A die wheel in a hand crimper is locked by an offset pin, and we need the arm that carries that pin. Take the axle's centre as datum, with the rear face of the jaw plate as the zero level.

The arm lies flat on that face at rest. It is held fast on the axle's 8 mm rear stud, against a shoulder 11 mm across with a 0.5 mm radius at the stud's root. The pin is a hardened dowel, 5 × 14 mm, 13 mm from the axle and parallel to it. It has to reach through the 4.76 mm plate and a 0.1 mm gap, and stand at least 4 mm in the wheel. The axle pulls back 5.5 mm, and the pin must then be clear of the wheel but still in the plate.

The pin only keeps the setting; it carries no crimp load. The nearest obstacle is a bar 23 mm from the axle. Yearly need: 10,000.

With so little load, S355 sheet will do, blanked and blackened. The thickness follows from the pin. At 4.76 mm, a dowel flush with the arm's back stands 14 − 4.76 − 4.76 − 0.1 = 4.4 mm in the wheel. A 5.5 mm pull clears it by 1.1 mm and leaves it in the plate.

That thickness also gives the pin a seat almost one diameter long. The seat is drilled and reamed to 4.97 mm for a press fit, as a pierced hole would be too rough to hold the pin square.

The stud hole is pierced at 9 mm, so it clears the radius at the stud's root and the arm sits flat on the shoulder. The outline is two arcs joined by tangents: 11 mm radius round the stud, enough for an M8 nut to bear on fully, and 8 mm round the pin. It stays well short of the bar.

The model, in CadQuery:

```python
"""Index arm."""

from math import acos, cos, sin
import cadquery as cq

INDEX_R, INDEX_D = 13, 5
PLATE_T = 4.76
ARM_T = PLATE_T
ARM_HUB_R = 11
ARM_TIP_R = 8
ARM_HOLE = 9
INDEX_SEAT = INDEX_D - 0.03  # press fit

lean = acos((ARM_HUB_R - ARM_TIP_R) / INDEX_R)
hub_x, hub_y = ARM_HUB_R * sin(lean), ARM_HUB_R * cos(lean)
tip_x, tip_y = ARM_TIP_R * sin(lean), INDEX_R + ARM_TIP_R * cos(lean)

arm = (
    cq.Workplane("XY")
    .moveTo(-hub_x, hub_y)
    .threePointArc((0, -ARM_HUB_R), (hub_x, hub_y))
    .lineTo(tip_x, tip_y)
    .threePointArc((0, INDEX_R + ARM_TIP_R), (-tip_x, tip_y))
    .close()
    .extrude(ARM_T)
    .faces(">Z")
    .workplane(origin=(0, 0, 0))
    .pushPoints([(0, 0)])
    .hole(ARM_HOLE)
    .pushPoints([(0, INDEX_R)])
    .hole(INDEX_SEAT)
)

result = arm
```
